Each drive of an exercise machine ends in a small round housing for its amplifier board. Design the base that carries board and cap. Heights are from the drive's end face.
- End face: flat, with a 22 mm cable bore and four M4 threads on a 31 mm circle.
- On one drive in three, that face is the end of a 40 mm journal. A bearing's inner ring, 52 mm outside, lies flush with it and must be kept from creeping off. Round it turns a hub 195 mm across, which stands 2 mm proud.
- Board: 64 × 76 mm, M3 holes at 54 × 66, with cables through its middle.
- Cap: 130 mm outside, 124 inside, held by two M4 standoffs at a radius of 52.
- Loads are only those of handling. Indoors; keep dust out.
- 120 a year, one pattern for all drives.

The drive with the turning hub sets the shape, and the other two accept it. A foot 48 mm across and 4 high stands on the end face. It overlaps the bearing's inner ring by 4 mm all round, so the same four screws that hold the base also keep the ring on. The foot lifts the disc above it 2 mm clear of the hub.

The disc is 130 mm across, with a rim 2 mm thick that the cap sits on. Inside the rim a spigot of 123.8 mm rises 4 mm. It centres the cap with 0.1 mm a side and makes the dust's way longer.

Board and standoff threads go right through the 6 mm of disc and spigot, so there are no blind holes to tap. All the diameters are round, so I turn the base from a slice of 6061 bar and drill it on the mill. The 22 mm bore carries the cables straight on.

CAD program (FreeCAD, mm):

```python
"""Cap base."""

import math
import FreeCAD as App
import Part
from FreeCAD import Vector

CAP_D = 130
CAP_SEAT = 6
CAP_PCD = 31
CAP_SCREW_R = 52
CAP_BORE = 22
BOARD_HOLES = (54, 66)
Z = Vector(0, 0, 1)
SIDES = (1, -1)
CLEARANCE = {3: 3.4, 4: 4.5, 5: 5.5, 6: 6.6, 8: 9, 10: 11, 12: 13.5, 16: 17.5}


def sin(angle):
    return math.sin(math.radians(angle))


def cos(angle):
    return math.cos(math.radians(angle))


def polar(radius, angle):
    return radius * cos(angle), radius * sin(angle)


def circle_of(pcd, count, start=0):
    return [polar(pcd / 2, start + 360 * k / count) for k in range(count)]


def drill(shape, d, depth, places, z):
    return shape.cut([Part.makeCylinder(d / 2, depth, Vector(x, y, z - depth)) for x, y in places])


def chamfered(profile):
    """The corners of a turned profile (radius, z); a third number chamfers that corner."""
    points = []
    for before, corner, after in zip(profile[-1:] + profile[:-1], profile, profile[1:] + profile[:1]):
        here = Vector(corner[0], 0, corner[1])
        if len(corner) > 2:
            for other in (before, after):
                way = Vector(other[0], 0, other[1]) - here
                points.append(here + way * (corner[2] / way.Length))
        else:
            points.append(here)
    return points


def section(profile):
    points = chamfered(profile)
    return Part.Face(Part.makePolygon(points + points[:1]))


CAP_BASE_SCREWS = circle_of(CAP_PCD, 4, 45)
CAP_SCREWS = circle_of(2 * CAP_SCREW_R, 2, 90)
BOARD_SCREWS = [(x * BOARD_HOLES[0] / 2, y * BOARD_HOLES[1] / 2) for x in SIDES for y in SIDES]
CAP_BASE = [(CAP_BORE / 2, 0, 0.5), (24, 0, 0.5), (24, CAP_SEAT - 2), (CAP_D / 2, CAP_SEAT - 2, 0.5), (CAP_D / 2, CAP_SEAT), (CAP_D / 2 - 3.1, CAP_SEAT), (CAP_D / 2 - 3.1, CAP_SEAT + 4, 0.5), (CAP_BORE / 2, CAP_SEAT + 4, 0.5)]

top = CAP_SEAT + 4
base = section(CAP_BASE).revolve(Vector(0, 0, 0), Z, 360)
base = drill(base, CLEARANCE[4], top, CAP_BASE_SCREWS, top)
base = drill(base, 3, 6, BOARD_SCREWS, top)
base = drill(base, 4, 6, CAP_SCREWS, top)

result = base
Part.show(result)
```
